This panel closes the front of a tabletop steriliser round its hot chamber mouth and is wiped daily; 2,000 a year. With x from the cabinet's centre and z from the bench, these pass through it: the chamber rim, 284 mm across, at (-60, 227); M10 screws at x -218, z 209 and 245, and x 124.5, z 199 and 255; 4 mm dowels at x -226, z 201 and 253, and x 138.5, z 209 and 245; a 5 mm pin in a spring 8 mm across at (120, 227); a 4.2 mm screw at (230, 273); and plugs up to 60 mm wide near (184, 272) and (184, 87). It carries a printer on M4 screws at x 156 and 220, z 132 and 185, and a moulded fascia, whose size varies, on M4 at x 99 and 232, z 72 and 382; it fits between sides 493 apart, under a cover at z 404, laps behind a base rim ending at z 53.5, with a rubber seal 481 mm long, 4 mm high and 2 mm thick squeezed into the 1.5 mm between them, and takes 4.2 mm tapping screws from both sides, 25 mm back, at z 82, 292 and 366.

Steam and wiping rule out a coating that can chip beside the hot rim, so I use bare 304 sheet, 1 mm thick, laser-cut and bent twice. The side flanges are 40 mm deep. They stiffen the sheet and give the side screws 3.2 mm pilot holes.

The chamber hole is 285 mm, half a millimetre clear all round. The M10 screws get 11 mm holes and the dowels 4.5 mm, because the dowels locate the parts behind and in front, and the panel must not fight them. The fascia's four holes are slots, 6 × 4.5 mm, that point to the middle of the group, so a moulding that has shrunk more or less still goes on. Two windows, 68 × 140 and 64 × 44 mm with 8 mm corners, let the plugs through.

Below the flanges a flat tongue, 481 mm wide, runs down to z 49.5. It laps the base by 4 mm and is narrower than the panel, to stay clear of the bends of the side flanges.

The part in CadQuery (millimetres):

```python
"""Front panel."""

import math

import cadquery as cq

WIDTH = 495
TOP = 405
SKIN = 1
FRAME_T = 2
SIDE = WIDTH / 2 - SKIN  # inner face of the side panels
SILL = 53.5
RETURN = 40
PILOT = 3.2  # for the 4.2 tapping screws
SIDE_SCREWS = [(25, z) for z in (82, 292)]
TOP_SCREWS = [(25, 366)]
SILL_SEAL = (2 * SIDE - 12, 4, 2)  # squeezed by a quarter in the lap of front panel and base
CX, CZ = -60, 227
RIM_D = 284
SCREW_SLOT = (6, 4.5)  # under the M4 heads that hold a moulding to sheet
HINGE_X = -158
LUG_SCREWS = (-18, 18)
SEAT_X = 172.5
SEAT_SCREWS = [(SEAT_X + 12, z) for z in (-28, 28)]
VESSEL_SCREWS = [(HINGE_X, z) for z in LUG_SCREWS] + SEAT_SCREWS
LUG_DOWELS, SEAT_DOWELS = [(HINGE_X - 8, z) for z in (-26, 26)], [(SEAT_X + 26, z) for z in (-18, 18)]
DOWELS = LUG_DOWELS + SEAT_DOWELS
LOCK_X = 180
PANEL_X = 188
PRINTER_SCREWS = [(x, z) for x in (-32, 32) for z in (-95, -42)]
USB_Z = -145
FASCIA_SCREWS = [(x, z) for x in (99, 232) for z in (-155, 155)]
SHELF = 288
RAIL_X = (221, 243)
RAIL_TOP = SHELF - FRAME_T
RAIL_END = (RAIL_X[0] + 9, RAIL_TOP - 13)


def rounded_block(width, front, radius):
    """A block from front to the ends of the returns, with its front corners rounded."""
    return (
        cq.Workplane("XY", origin=(0, front, SILL + 1))
        .box(width, RETURN - front, TOP - 2 * SKIN - SILL - 1, centered=(True, False, False))
        .edges("|Z and <Y")
        .fillet(radius)
    )


def holes(d, places):
    """Round holes through the front skin, at places (x, z)."""
    return cq.Workplane("XZ").pushPoints(places).circle(d / 2).extrude(-SKIN)


def shrink_slots(spots):
    """Slots for the screws of a moulding; they point to its middle, the way it shrinks."""
    middle_x = sum(x for x, _ in spots) / len(spots)
    middle_z = sum(z for _, z in spots) / len(spots)
    slots = cq.Workplane("XZ")
    for x, z in spots:
        angle = math.degrees(math.atan2(middle_z - z, middle_x - x))
        slots = slots.pushPoints([(x, z)]).slot2D(*SCREW_SLOT, angle)
    return slots.extrude(-SKIN)


def window(x, z, width, height):
    return cq.Workplane("XZ").center(x, z).rect(width, height).extrude(-SKIN).edges("|Y").fillet(8)


def standing(at, spots):
    """Where the spots of a unit that stands at a place lie."""
    return [(at[0] + x, at[1] + z) for x, z in spots]


panel = rounded_block(2 * SIDE, 0, 2 * SKIN).cut(rounded_block(2 * (SIDE - SKIN), SKIN, SKIN))
panel = panel.union(
    cq.Workplane("XY", origin=(0, 0, SILL - SILL_SEAL[1])).box(
        SILL_SEAL[0], SKIN, SILL_SEAL[1] + 1, centered=(True, False, False)
    )
)

# the pilot holes in the flanges
panel = panel.cut(
    cq.Workplane("YZ").pushPoints(SIDE_SCREWS + TOP_SCREWS).circle(PILOT / 2).extrude(WIDTH / 2, both=True)
)

panel = (
    panel.cut(holes(RIM_D + 1, [(CX, CZ)]))
    .cut(holes(11, standing((CX, CZ), VESSEL_SCREWS)))
    .cut(holes(12, [(CX + LOCK_X, CZ)]))
    .cut(holes(4.5, [RAIL_END, *standing((CX, CZ), DOWELS)]))
    .cut(holes(4.5, standing((PANEL_X, CZ), PRINTER_SCREWS)))
    .cut(shrink_slots(standing((0, CZ), FASCIA_SCREWS)))
    # windows for the fascia's plugs
    .cut(window(PANEL_X - 4, CZ + 45, 68, 140))
    .cut(window(PANEL_X - 4, CZ + USB_Z + 5, 64, 44))
)

result = panel
```
